In a milling tailstock this block carries the sliding centre. It moves up and down between the cheeks of an iron fork, 32.03 mm apart, to match the work.

Datum: the centre's axis and the fork's mid-plane.
- Two M10 bolts cross the fork 33 mm below the axis, 15 mm ahead of and behind the mid-plane, and squeeze the cheeks on the block.
- The centre is 17.97 mm in diameter and slides 20 mm. It has a 6.1 mm keyway in one side, floor 5.3 mm from its axis, reachable 38 mm ahead. It must not turn, and must be locked once set.
- An M10 feed screw enters from behind, 20 mm below the axis, to 15 mm ahead. Its collar comes to 30 mm behind.
- At the lowest setting the fork's floor is 43 mm below the axis.

Thrust is 500 N. Build rate: 1,500 a year.

The block is 32 mm thick to slide in the fork, and its underside is 42 mm below the axis, 1 mm off the floor at the lowest setting. It ends 29 mm behind the mid-plane, clear of the feed screw's collar. A nose reaches 45 mm ahead to support the centre near the work.

To lock the centre, part of the nose is a jaw. A 2 mm slit runs up from below into the 18 mm bore, and a second one across frees one side at the back. The jaw hangs on a 6 mm roof over the bore, and an M6 screw 16 mm below the axis draws it in. Measured from the roof, the screw has 28 mm of lever against 12 mm at the centre. The roof has to flex, so the block is C45 and not cast iron.

A second M6 screw enters the keyway. The profile is milled from bar, with a 9 mm radius under the nose.

CAD program (OpenSCAD, mm):

```openscad
// Tail block. The centre's axis lies along Y at X = 0, Z = 100; Y = 0 is halfway along the fork, and ahead is -Y.

$fn = 96;
eps = 0.01;

PITCH = [[3, 0.5], [4, 0.7], [5, 0.8], [6, 1], [8, 1.25], [10, 1.5], [12, 1.75]];
CENTRE = 100;
FORK = 32;
TAIL_BOLT_Y = 15;
TAIL_BOLT_Z = 67;
BLOCK = [[-45, 76], [-29, 76], [-29, 58], [29, 58], [29, 117], [-27, 117], [-31, 115], [-45, 115]];
BLOCK_FILLET = 9;
BLOCK_REAR = 29;
BLOCK_SCREW_Y = -38;
BLOCK_CLAMP_Z = 84;
BLOCK_SLIT = 2;
SLIT_AT = [-55, 76];
SLIT_D = 63;
CROSS_SLIT_Y = -29.5;  // two slits free one side of the nose, which the clamp screw draws onto the centre
RAM_D = 18;
RAM_TRAVEL = 20;
FEED_Z = 80;
FEED_TIP = 5;

// Rotations that point a hole's depth along -Y and -X
ALONG_Y = [90, 0, 0];
ALONG_X = [0, -90, 0];

module drilled(place, along, d, depth) {
    translate(place) rotate(along) translate([0, 0, -eps])
        cylinder(d = d, h = depth + eps);
}

module tapped(place, along, d, depth) {
    pitch = lookup(d, PITCH);
    drilled(place, along, d, depth);
    drilled(place, along, d - pitch, depth + 2 * pitch);
}

module block_outline() {
    // rounds the two inner corners
    offset(r = -BLOCK_FILLET) offset(delta = BLOCK_FILLET)
        polygon(BLOCK);
}

module block_holes() {
    // ram
    drilled([0, BLOCK_REAR, CENTRE], ALONG_Y, RAM_D, BLOCK_REAR - BLOCK[0][0] + 1.5);
    // feed
    tapped([0, BLOCK_REAR, FEED_Z], ALONG_Y, 10, BLOCK_REAR - FEED_TIP + RAM_TRAVEL + 3);
    // bolts
    for (s = [-1, 1])
        drilled([FORK / 2, s * TAIL_BOLT_Y, TAIL_BOLT_Z], ALONG_X, 10.2, FORK + 1);
    // key
    tapped([FORK / 2, BLOCK_SCREW_Y, CENTRE], ALONG_X, 6, 10);
    // clamp, with clearance up to the slit
    tapped([FORK / 2, BLOCK_SCREW_Y, BLOCK_CLAMP_Z], ALONG_X, 6, 27);
    drilled([FORK / 2, BLOCK_SCREW_Y, BLOCK_CLAMP_Z], ALONG_X, 6.6, FORK / 2);
}

module block() {
    difference() {
        rotate([90, 0, 90])
            linear_extrude(height = FORK, center = true)
                block_outline();
        block_holes();
        translate([0, SLIT_AT[0], SLIT_AT[1]]) rotate([0, 90, 0])
            cylinder(d = SLIT_D, h = BLOCK_SLIT, center = true);
        translate([-FORK / 2, CROSS_SLIT_Y, CENTRE])
            cube([FORK, BLOCK_SLIT, CENTRE], center = true);
    }
}

block();
```
